Inside a robot joint, a hollow axle full of wires ends just above an aluminium plate. One part has to centre the axle's end bearing on that plate and lead the wires out without chafing.

Heights from the plate's top face:
1. Plate: 1.52 mm thick, with a 24 mm hole on the axle's line. A 10 mm sight hole, centred 12.5 mm from that line on the side where the wires are tied, runs into it and shows the encoder's magnet ring below.
2. Bearing: 15 × 21 × 4 mm, from −0.22 to 3.78 mm. Only its outer ring may be touched.
3. Axle: 12.5 mm bore, ending at 3.78 mm; it turns a full turn either way.
4. Wires: two of up to 1.5 mm² and a thin pair. They must be tied down here, so that the twist stays inside the axle.
5. The joint's cover leaves about 19 mm above the plate.

The load is light: the axle's runout and the pull of the wires. The part must insulate, and stay firm beside warm electronics. Yearly need: 9,000.

Insulation, a smooth mouth and a place for a tie in one piece suggest moulding. PBT with 30 % glass keeps its size when warm.

A 23.9 mm spigot drops into the plate's hole, and a 25.6 mm collar rests on top; it is bonded there. Over the sight hole, about an eighth of the way round, the collar has no seat; adhesive is kept away from it, so that no bead can break off later and fall on the encoder. The bearing sits in a 20.98 mm bore, a light press, bored after moulding because the mould alone would not hold that fit. It stops against a shoulder that touches only the outer ring, and a 0.4 mm relief keeps the turning axle clear.

Above that the hole narrows to 12.1 mm, less than the axle's 12.5 mm, so the wires lean on the still bush and not on the turning rim. The mouth opens out in a lip that two bevels round off. The hole's lower edge, where the wires first lean, has a 0.3 mm radius, as a square edge would chafe them when they twist. The radius takes 0.3 mm of the hole's straight part, which is 0.5 mm high. The mould's cores meet above it, in the 0.2 mm that stays straight; flash there would chafe the wires too, so it is trimmed off after moulding.

A finger, 2 × 3 mm, rises 5 mm above the lip for the tie. The whole stands 10.6 mm above the plate, well under the cover.

The model, in FreeCAD:

```python
"""Large wire bush."""

import math
import FreeCAD as App
import Part
from FreeCAD import Vector

DRAFT = 1
BOARD_T = 1.6
PLATE_T = 1.52
STANDOFF = 10
MAGNET_TOP = 11
FINGER_W = 3
FINGER_H = 6


class Module:
    """The sizes of one joint module, and the levels along its axis that follow from them."""

    def __init__(j, axle_bore, steady_d, steady_w, board_z):
        j.axle_bore = axle_bore
        j.steady_d = steady_d
        j.steady_w = steady_w
        j.board_z = board_z

    def with_levels(j):
        j.board_top = j.board_z + BOARD_T
        j.plate_z = j.board_top + STANDOFF
        j.plate_top = j.plate_z + PLATE_T
        j.steady_z = j.board_top + MAGNET_TOP + 0.3
        j.axle_top = j.steady_z + j.steady_w
        j.bush_hole = j.steady_d + 3
        j.bush_bore = j.axle_bore - 0.4
        j.bush_top = j.axle_top + 1.8
        return j


LARGE = Module(
    axle_bore=12.5, steady_d=21, steady_w=4,  # axle, and the bearing that steadies it
    board_z=33,
).with_levels()


def bush_profile(j):
    """From the heat plate's top face: spigot, bearing seat, shoulder, and the lip that rounds the wires' way out.
    The hole's lower edge is rounded too, since the wires lean on it as they twist."""
    hole, seat, lip, shoulder, top = j.bush_hole / 2, j.steady_d / 2 - 0.01, j.bush_bore / 2, j.axle_top - j.plate_top, j.bush_top - j.plate_top
    radius = 0.3
    outside = [(hole - 0.05, -PLATE_T), (hole - 0.05, 0), (hole + 0.8, 0), (hole + 0.7, top - 0.8), (hole - 0.1, top)]
    below = [(seat + 0.5, -PLATE_T), (seat + 0.5, -0.5), (seat, 0), (seat, shoulder), (seat - 1, shoulder), (seat - 1, shoulder + 0.4), (lip + radius, shoulder + 0.4)]
    above = [(lip, shoulder + 0.4 + radius), (lip, top - 0.9), (lip + 0.3, top - 0.3), (lip + 0.9, top)]
    points = [Vector(x, 0, z) for x, z in above + outside[::-1] + below]
    inset = radius * (1 - math.cos(math.radians(45)))
    rounding = Part.Arc(points[-1], Vector(lip + inset, 0, shoulder + 0.4 + inset), points[0])
    return Part.Face(Part.Wire(Part.makePolygon(points).Edges + [rounding.toShape()]))


def rounded_rectangle(centre, length, width, radius):
    """A horizontal wire around centre, with rounded corners."""
    x, y = length / 2 - radius, width / 2 - radius
    corners = [(x, y), (-x, y), (-x, -y), (x, -y)]
    arcs = [Part.makeCircle(radius, centre + Vector(cx, cy, 0), Vector(0, 0, 1), 90 * k, 90 * (k + 1))
            for k, (cx, cy) in enumerate(corners)]
    edges = []
    for k, arc in enumerate(arcs):
        following = arcs[(k + 1) % 4]
        edges += [arc, Part.makeLine(arc.Vertexes[-1].Point, following.Vertexes[0].Point)]
    return Part.Wire(edges)


j = LARGE

piece = bush_profile(j).revolve(Vector(0, 0, 0), Vector(0, 0, 1), 360)

foot = Vector(-j.bush_bore / 2 - 1.1, 0, j.bush_top - j.plate_top - 1)
taper = FINGER_H * math.tan(math.radians(DRAFT))
finger = Part.makeLoft([
    rounded_rectangle(foot, 2, FINGER_W, 0.5),
    rounded_rectangle(foot + Vector(0, 0, FINGER_H), 2 - 2 * taper, FINGER_W - 2 * taper, 0.5 - taper),
], True, True)

result = piece.fuse(finger).removeSplitter()
Part.show(result)
```
